A punch tool's length is set by turning a driver on a threaded neck. This part sits inside both and lets four screws clamp them at any angle. Heights are in mm from the neck's top face.

- Neck: internal thread 1-1/8 inch-10, from 0 down to -25, open below.
- Driver: thread of the same pitch, crests 48.0 across, which this part must pass; roof at +16.5, varying by half a pitch.
- Screws: four 1/4-28 × 1 inch, heads seated at +28, on a 36.5 circle at -75, -142.5, 105 and 37.5 degrees; 10 kN each, pulling up.
- The part turns with the driver and rises up to 9.5; it must still hold there.
- A bolt head below, 18 across with its top at -32, must be able to rise 20.
- A 10 mm hexagon bit and oil pass through the centre.
- Needed: 500 a year.

Four screws pull up 40 kN in all, and nothing slides under load, so 42CrMo4 bar as sold at 30 HRC will do. It is turned, drilled, tapped and blackened.

The head is 47.4 mm across, which passes the driver's thread, and 11 mm thick, 1.7 times the screw diameter. With its underside at +3 mm the screws reach right through it. Their tapped holes clear the stem by 0.8 mm.

The stem is 25 mm long, so its end lies at -22 mm. After a rise of 9.5 mm, 12.5 mm is still in the neck, about four full turns. A recess 20 mm wide and 10 mm deep in that end lets the bolt head rise to -12 mm. The wall round it is the thinnest section: at most 40 kN / 195 mm² = 205 MPa.

The 14 mm bore passes the bit, 11.55 mm across corners, and the oil. A relief with a 1.2 mm root radius separates thread and head.

CAD program (OpenSCAD, mm):

```openscad
// Lock plug. z = 0 is the underside of its head, 3 mm above the neck's top face.

$fn = 144;

INCH = 25.4;
EDGE = 0.5;  // broken edges
LEAD = 1;  // lead-in of bores
RAMP = 30;  // entry angle of undercuts
NECK_ROOT = 1.2;
LOCK_CIRCLE = 36.5;
LOCK_ANGLE = -75;
LOCK_OFFSET = 67.5;
LOCK_HOLE_ANGLES = [for (side = [0, 180], pair = [0, LOCK_OFFSET]) LOCK_ANGLE + side - pair];
PLUG_D = (1 + 1 / 8) * INCH;  // thread 1-1/8-10 UNS
PLUG_L = 25;
PLUG_RELIEF_D = 25;
PLUG_RELIEF_W = 8;
PLUG_CHAMFER = 1.7;
PLUG_HEAD_D = 47.4;  // passes the crests of the driver's thread
PLUG_HEAD_H = 11;
PLUG_BORE = 14;  // for the draw bolt's key
PLUG_RECESS_D = 20;  // for the draw bolt's head
PLUG_RECESS_H = 10;
CLAMP_D = INCH / 4;

eps = 0.01;

// A ramped relief in the diameter d, below its shoulder at z = 0, as (radius, z) points going up.
function undercut(d, root_d, width, root) =
    let (ramp = (d - root_d) / 2 / tan(RAMP))
    concat(
        [[d / 2, -width], [root_d / 2, ramp - width]],
        [for (a = [180:-5:90]) [root_d / 2 + root + root * cos(a), -root + root * sin(a)]]
    );

module plug_section() {
    polygon(concat(
        // recess and threaded end
        [
            [PLUG_BORE / 2, PLUG_RECESS_H - PLUG_L],
            [PLUG_RECESS_D / 2, PLUG_RECESS_H - PLUG_L],
            [PLUG_RECESS_D / 2, EDGE - PLUG_L],
            [PLUG_RECESS_D / 2 + EDGE, -PLUG_L],
            [PLUG_D / 2 - PLUG_CHAMFER, -PLUG_L],
            [PLUG_D / 2, PLUG_CHAMFER - PLUG_L]
        ],
        undercut(PLUG_D, PLUG_RELIEF_D, PLUG_RELIEF_W, NECK_ROOT),
        // head and bore
        [
            [PLUG_HEAD_D / 2 - EDGE, 0],
            [PLUG_HEAD_D / 2, EDGE],
            [PLUG_HEAD_D / 2, PLUG_HEAD_H - EDGE],
            [PLUG_HEAD_D / 2 - EDGE, PLUG_HEAD_H],
            [PLUG_BORE / 2 + LEAD, PLUG_HEAD_H],
            [PLUG_BORE / 2, PLUG_HEAD_H - LEAD]
        ]
    ));
}

module plug() {
    difference() {
        rotate_extrude() plug_section();
        for (angle = LOCK_HOLE_ANGLES)
            rotate([0, 0, angle])
                translate([LOCK_CIRCLE / 2, 0, -eps])
                    cylinder(d = CLAMP_D, h = PLUG_HEAD_H + 2 * eps);
    }
}

plug();
```
